A small circuit board sits in the signal cable of a motor and needs a closed box in two halves. This is the lower half; the seam is the plane z = 0, and x runs from the connector's end.

- Board: 1.6 mm thick, its middle in the seam, x 6.6 to 83 mm, 30 mm wide. It has 2.7 mm holes at x 19 and 66, y ±11. 
- Connector: soldered to the board, centred in the seam. Its neck, 18 mm wide, 11 mm high and 2.6 mm long, passes through the end wall at x 0; inside, a collar is 22 mm wide and 14 mm high.
- Cable: 7 mm across, leaves at the other end on the centre line. A tug must not reach the plug on the board.
- The upper half must line up with this one and come off again for service.
- Indoors, up to 40 °C. 2,000 a year.

ABS is tough enough for a box that hangs in a cable, and it moulds cleanly. A two-plate tool parted at the seam makes the half without slides, because every opening is cut down from the seam and the walls have 1° of draft.

The half is 101 mm long, 40.5 mm wide and 10.5 mm deep, with 2.2 mm walls, and narrows toward the cable. That leaves 8.3 mm below the seam, and the connector's collar reaches 7 mm down.

Four posts, 5 mm across at the top, carry the board at its holes. Each has a 1.75 mm pilot hole for a 2.2 mm tapping screw, so one screw holds upper half, board and base.

Two tongues, 64 mm long and 1.2 mm high, stand on the inner part of the side walls and line up the halves.

At the cable's end, a rib with a 6.2 mm bore bites 0.4 mm into the jacket. Two webs brace it on the end wall, so a tug stops there.

CAD program (FreeCAD, mm):

```python
"""Box base, drawn upside down: from the seam at z = 0 the floor lies toward +z and the tongues point toward -z."""

import math

import FreeCAD as App
import Part
from FreeCAD import Vector

LEAD_D = 7
BOX_L, BOX_W, BOX_H = 101, 40.5, 21
BOX_STRAIGHT, BOX_TAIL_W, BOX_BLEND, BOX_CORNER, BOX_EDGE = 76, 22, 20, 1.5, 1
BOX_WALL, BOX_DRAFT, BOX_FLOOR_FILLET = 2.2, 1, 0.6
NECK = (BOX_WALL + 0.4, 18, 11)
BOX_SCREWS = [(x, y) for x in (19, 66) for y in (-11, 11)]
POST_D, POST_PILOT, POST_HOLE = 5, 1.75, 7.5
TONGUE_X, TONGUE_L, TONGUE_W, TONGUE_H = 38, 64, 1, 1.2
GRIP_X, GRIP_T, GRIP_W, GRIP_BITE = 95.5, 1.4, 11, 0.4  # rib that bites the jacket, braced on the end wall
BOARD_T = 1.6


def lean(height, draft=BOX_DRAFT):
    """How far a drafted wall moves sideways over a height."""
    return height * math.tan(math.radians(draft))


def polygon(points, z=0):
    points = [Vector(x, y, z) for x, y in points]
    return Part.makePolygon(points + points[:1])


def drafted(points, height, edge):
    """A convex anticlockwise outline, raised with draft and filleted around the top.

    The third number at a point rounds that corner. The solid is a straight core
    with a piece of a cone at each corner and a sloped slab along each side.
    """
    up = Vector(0, 0, 1)
    depth = min(r for x, y, r in points)
    core, pieces, ends = [], [], []
    for i, (x, y, r) in enumerate(points):
        before, after = points[i - 1], points[(i + 1) % len(points)]
        p = Vector(x, y, 0)
        # outward normals of the sides before and after the corner
        n1 = (p - Vector(before[0], before[1], 0)).normalize().cross(up)
        n2 = (Vector(after[0], after[1], 0) - p).normalize().cross(up)
        outward = (n1 + n2) * (1 / (1 + n1.dot(n2)))
        centre = p - outward * r
        core.append(p - outward * depth)
        ends.append((centre + n1 * r, centre + n2 * r, n2))

        corner = Part.makeCone(r, r - lean(height), height, Vector(0, 0, 0), up, math.degrees(n1.getAngle(n2)))
        corner.rotate(Vector(0, 0, 0), up, math.degrees(math.atan2(n1.y, n1.x)))
        corner.translate(centre)
        pieces.append(corner)

    for i, (_, start, n) in enumerate(ends):
        stop = ends[(i + 1) % len(ends)][0]
        inside = start - n * depth
        profile = [start, start - n * lean(height) + up * height, inside + up * height, inside, start]
        pieces.append(Part.Face(Part.makePolygon(profile)).extrude(stop - start))

    solid = Part.Face(Part.makePolygon(core + core[:1])).extrude(up * height)
    solid = solid.multiFuse(pieces).removeSplitter().Solids[0]
    return solid.makeFillet(edge, [e for e in solid.Edges if e.BoundBox.ZMin > height - 0.01])


def box_plan(inset):
    w, tail = BOX_W / 2 - inset, BOX_TAIL_W / 2 - 0.7 * inset
    side = [(inset, w, BOX_CORNER), (BOX_STRAIGHT, w, BOX_BLEND - inset), (BOX_L - inset, tail, BOX_CORNER)]
    return [(x, -y, r) for x, y, r in side] + side[::-1]


def box_skin():
    """The outside of one half, solid."""
    return drafted(box_plan(0), BOX_H / 2, BOX_EDGE)


def box_hollow():
    return drafted(box_plan(BOX_WALL), BOX_H / 2 - BOX_WALL, BOX_FLOOR_FILLET)


def neck_notch(play):
    w, h = NECK[1] / 2 + play, (NECK[2] + play) / 2
    top = w - lean(h)
    x = -NECK[0]
    profile = Part.makePolygon([Vector(x, -w, 0), Vector(x, w, 0), Vector(x, top, h), Vector(x, -top, h),
                                Vector(x, -w, 0)])
    return Part.Face(profile).extrude(Vector(2 * NECK[0], 0, 0))


def grip(play):
    tip, reach = GRIP_T - play, BOX_L - BOX_WALL / 2 - GRIP_X
    height = BOX_H / 2 - BOX_WALL / 2
    wires = []
    for z, grow in ((0, 0), (height, lean(height))):
        x0, x1, x2 = GRIP_X - tip / 2 - grow, GRIP_X + tip / 2 + grow, GRIP_X + reach + grow
        inner, outer = GRIP_W / 2 - tip - grow, GRIP_W / 2 + grow
        wires.append(polygon([(x0, -outer), (x2, -outer), (x2, -inner), (x1, -inner),
                              (x1, inner), (x2, inner), (x2, outer), (x0, outer)], z))
    return Part.makeLoft(wires, True, True)


def box_half():
    """What both halves share: wall, a notch for the connector's neck, and the lead's grip."""
    play = 0.3
    half = box_skin().cut(box_hollow()).cut(neck_notch(play))
    half = half.fuse(grip(play)).removeSplitter()
    bite = Part.makeCylinder(LEAD_D / 2 - GRIP_BITE, 2 * GRIP_T, Vector(GRIP_X + GRIP_T, 0, 0), Vector(-1, 0, 0))
    lead = Part.makeCylinder((LEAD_D + play) / 2, 3 * BOX_WALL, Vector(BOX_L + 1.5 * BOX_WALL, 0, 0),
                             Vector(-1, 0, 0))
    return half.cut(bite).cut(lead)


def box_bosses(d, height, draft):
    return [Part.makeCone(d / 2, d / 2 - lean(height, draft), height, Vector(x, y, BOARD_T / 2))
            for x, y in BOX_SCREWS]


def tongues():
    strips = []
    for side in (-1, 1):
        y = side * (BOX_W / 2 - BOX_WALL + TONGUE_W / 2)
        wires = []
        for z, inset in ((0, 0), (-TONGUE_H, lean(TONGUE_H))):
            dx, dy = TONGUE_L / 2 - inset, TONGUE_W / 2 - inset
            wires.append(polygon([(TONGUE_X - dx, y - dy), (TONGUE_X + dx, y - dy),
                                  (TONGUE_X + dx, y + dy), (TONGUE_X - dx, y + dy)], z))
        strips.append(Part.makeLoft(wires, True, True))
    return strips


shell = box_half()
base = shell.multiFuse(tongues() + box_bosses(POST_D, BOX_H / 2 - BOX_WALL, -BOX_DRAFT)).removeSplitter()
for pilot in box_bosses(POST_PILOT, POST_HOLE, 0.6):
    base = base.cut(pilot)

result = base
Part.show(result)
```
